Cover for a solenoid coil, which also has to close its magnetic circuit. It stands in the open on a gas controller, at up to 60 °C, and gets wiped with damp cloths.

Datum: the lower face of the steel washer under the coil, z up, on the coil's axis. The washer is 40.9 mm in diameter and 12 thick, and flux must pass from it into the can. The coil above is 40.5 mm across, with a rubber ring on it that presses up under the can's roof. The steel core, 20 mm in diameter, ends at z 70.5 with a central M3 thread; the can rests there and is held there. With the screw out, a 2 mm key goes down the same hole.

The magnet gives 810 ampere-turns across a gap of 0.8 mm at its smallest, over a 14 mm pole. An electronics case stands 27.5 mm from the axis. 3,000 a year.

Worst flux comes at the smallest gap: 810 ampere-turns over 0.8 mm give about 1.3 T, and over a 14 mm pole 0.2 mWb, before leakage.

The can is turned and bored from annealed 430 bar, which carries flux and resists damp without paint. The bore is 41 mm, so only 0.05 mm of air lies between can and washer. At 44.5 outside, the wall is 1.75 mm and its section 235 mm², which puts the steel at about 0.8 T. Leakage adds to that, so the pull must be measured. The 4 mm roof offers 251 mm² round the core's edge, about the same. The outside leaves 5 mm to the case.

It is 74.5 mm tall: the roof sits on the core, and the rim ends level with the washer's lower face, so the full 12 mm of washer passes flux. A countersunk 3.4 mm hole takes the M3 screw and lets the key through. Outer edges have 0.6 mm chamfers for the hands that wipe it.

The model, in CadQuery:

```python
"""Can."""

import cadquery as cq

CLEAR = {3: 3.4, 4: 4.5, 5: 5.5}
NECK_Z = 24.5
CAN_D, CAN_TOP_Z, CAN_EDGE = 44.5, 99, 0.6
CAN_H = CAN_TOP_Z - NECK_Z
POLE_TOP_Z = 95
CAN_BORE, CAN_ROOF = 41, CAN_TOP_Z - POLE_TOP_Z
SINK_D = 6

can = (
    cq.Workplane("XY")
    .circle(CAN_D / 2)
    .extrude(CAN_H)
    .edges("%CIRCLE")
    .chamfer(CAN_EDGE)
    .faces("<Z")
    .workplane()
    .hole(CAN_BORE, CAN_H - CAN_ROOF)
    .faces(">Z")
    .workplane()
    .cskHole(CLEAR[3], SINK_D, 90)
)

result = can
```
